- Top of a camera dolly's drive unit; it ties the unit's hanging plates together. Datum: the hinge line at the unit's rear, on its centre line, outward positive.
- Below it hang three plates, 10 mm thick and 75 mm wide, centred at 37, 75 and 155 mm, each with three M4 threads 22 mm apart. A hinge bar at 0 has two M4 threads, 22 mm either side of centre.
- The unit is held at 0 and 37 mm by fixed lugs on both sides, whose inner faces are 75 mm apart and rise past this part.
- Between the last two hanging plates runs a tyre. Its top comes within 2 mm of this part.
- The tyre pushes up with 40 N at 100 mm.
- A lead's clip is held by an M5 screw at 112 mm, 20 mm right of centre.
- 300 a year.

Everything past 37 mm hangs out from the lugs, so this plate works as a cantilever. The tyre's 40 N, 63 mm out, gives 2.5 N m at the row of holes there. Across a 74 x 4 mm section less three 4.5 mm holes that is 16 MPa.

Stiffness matters more, as sag would tilt the tyre's axle. In 4 mm steel the tyre's point moves by about 0.04 mm; aluminium of the same thickness would give three times that.

A stiffening fold downward would meet the hanging plates, so the part stays flat: laser-cut, 168 mm long, with eleven clearance holes and one M5 thread for the clip, then powder-coated. It is 74 mm wide, which leaves 0.5 mm to each lug, and this part stays clear of them when the unit swings to set the tyre's height. The hinge bar and the hanging plate at 37 mm, both 75 mm wide, do slide on the lugs, and are then clamped to them.

The model, in FreeCAD:

```python
"""Drive plate.

The origin is straight above the hinge line, at the plate's underside. Outward is -Y; right, seen from the outer end, is +X.
Places along the unit are numbered so that the hinge line is at 900.
"""

import FreeCAD as App
import Part
from FreeCAD import Vector

CLEAR = {3: 3.4, 4: 4.5, 5: 5.5, 6: 6.6, 8: 9}
DRIVE_W = 75
DRIVE_T = 4
DRIVE_BACK = 892
DRIVE_FRONT = 1060
CHEEK_T = 10
CHEEK_PITCH = 22
FRONT_CHEEK, REAR_CHEEK, MOTOR_CHEEK = DRIVE_FRONT - CHEEK_T / 2, 975, 937
HINGE_OUT = 900
LUG_GAP = 0.5
CHARGE_CLIP = (20, 1012)
DRIVE_SCREWS = [(k * CHEEK_PITCH, out) for out in (FRONT_CHEEK, REAR_CHEEK, MOTOR_CHEEK) for k in (-1, 0, 1)]
DRIVE_SCREWS += [(k * CHEEK_PITCH, HINGE_OUT) for k in (-1, 1)]

width = DRIVE_W - 2 * LUG_GAP
plate = Part.makeBox(width, DRIVE_FRONT - DRIVE_BACK, DRIVE_T, Vector(-width / 2, HINGE_OUT - DRIVE_FRONT, 0))
plate = plate.makeFillet(1, [e for e in plate.Edges if e.BoundBox.ZLength > DRIVE_T / 2])

holes = [Part.makeCylinder(CLEAR[4] / 2, DRIVE_T + 2, Vector(x, HINGE_OUT - out, -1)) for x, out in DRIVE_SCREWS]
holes.append(Part.makeCylinder(5 / 2, DRIVE_T + 2, Vector(CHARGE_CLIP[0], HINGE_OUT - CHARGE_CLIP[1], -1)))

result = plate.cut(holes)
Part.show(result)
```
